The rear bearing of a small pneumatic actuator, 8 × 16 × 5 mm, has to be held by its outer ring against 30 N along the shaft, and the hollow cover round it must be shut against dust and drips while any air that leaks past the shaft seal can escape. The cover has an M35 × 0.5 thread, 3.5 deep from its rear face, and the bearing's face lies 4.0 below that face; a round screw head, 9.5 across and 2.75 high, turns with the shaft on the bearing's inner ring. Nothing may stand out at the rear, and 1,000 are needed a year.

Holding the bearing and closing the cover need one part, not two: a threaded disc with a short sleeve. It is turned from 6061 bar and anodised.

At 2 N m the fine thread gives about 2,000/(0.12 × 35) = 480 N on the ring, sixteen times the 30 N. The brim is 2.5 mm thick, good for nearly four full turns of thread.

The sleeve is 15.8 outside and 13.6 inside, so it presses on the outer ring only. Its bore is 3.0 deep and clears the turning screw head by 0.25, which leaves a 0.8 floor. A 0.8 mm hole through the middle lets leaked air out and is small enough to keep dust down.

The plug is 3.8 long and ends 0.2 below the cover's face. That thin floor has no depth for a hexagon socket, so the plug is driven by a pin spanner in two blind holes, 2.5 across and 1.5 deep, 12 mm from the centre.

CAD program (build123d, mm):

```python
"""Bearing plug. z = 0 is the sleeve's end on the bearing, 4.0 below the cover's rear face, and z runs toward the rear.

Names that end in _AT are distances along the shaft from the front face of the actuator's housing.
"""

from math import radians, tan
from build123d import *

EDGE = 0.3
LEAD_IN = 0.3
STOP_L, VANE_L, COVER_L = 20, 22, 13
COVER_AT = STOP_L + VANE_L
DRILL_POINT = 140
REAR_BEARING, REAR_BEARING_AT = (8, 16, 5, 10.6), 46  # 688: the shaft screw clamps its inner ring, the plug its outer ring
REAR_RELIEF_D = 13.6
PLUG_M = 35
PLUG_T = 2.5
PLUG_SUNK = 0.2
PLUG_FLOOR = 0.8
PLUG_GAP = 0.2
PLUG_VENT_D = 0.8
PLUG_AT = REAR_BEARING_AT + REAR_BEARING[2]
PLUG_L = COVER_AT + COVER_L - PLUG_SUNK - PLUG_AT
SPANNER_HOLES, SPANNER_D, SPANNER_DEPTH = [(-12, 0), (12, 0)], 2.5, 1.5
FROM_FACE = (Align.CENTER, Align.CENTER, Align.MAX)


def rear_face(z):
    """A face at z that looks to the rear."""
    return Plane.XY.offset(z)


def front_face(z):
    """A face at z that looks to the front; x is mirrored on it."""
    return Plane((0, 0, z), x_dir=(-1, 0, 0), z_dir=(0, 0, -1))


def bore(face, spots, *steps, lead_in=0, point=False):
    """Sinks a stepped hole into a face at each spot. Steps are (diameter, depth), the widest first; the last may end in a drill's point."""
    with Locations(face), Locations(*spots):
        for diameter, depth in steps:
            Cylinder(diameter / 2, depth, align=FROM_FACE, mode=Mode.SUBTRACT)
        if lead_in:
            Cone(steps[0][0] / 2, steps[0][0] / 2 + lead_in, lead_in, align=FROM_FACE, mode=Mode.SUBTRACT)
        if point:
            with Locations((0, 0, -depth)):
                Cone(0, diameter / 2, diameter / 2 / tan(radians(DRILL_POINT / 2)), align=FROM_FACE, mode=Mode.SUBTRACT)


def section(*points):
    """Half of a round piece's section, through (radius, z) points."""
    with BuildSketch(Plane.XZ) as half:
        Polygon(*points, align=None)
    return half.sketch


def plug_profile():
    """The plug's outside as (radius, z): a sleeve that bears on the bearing's outer ring, and a threaded brim."""
    sleeve, brim, under = (REAR_BEARING[1] - PLUG_GAP) / 2, PLUG_M / 2, PLUG_L - PLUG_T
    return [(sleeve - LEAD_IN / 2, 0), (sleeve, LEAD_IN / 2), (sleeve, under), (brim - EDGE, under), (brim, under + EDGE),
            (brim, PLUG_L - EDGE), (brim - EDGE, PLUG_L)]


with BuildPart() as plug:
    revolve(section((0, 0), *plug_profile(), (0, PLUG_L)), Axis.Z)
    bore(front_face(0), [(0, 0)], (REAR_RELIEF_D, PLUG_L - PLUG_FLOOR), (PLUG_VENT_D, PLUG_L))
    bore(rear_face(PLUG_L), SPANNER_HOLES, (SPANNER_D, SPANNER_DEPTH))

result = plug.part
```
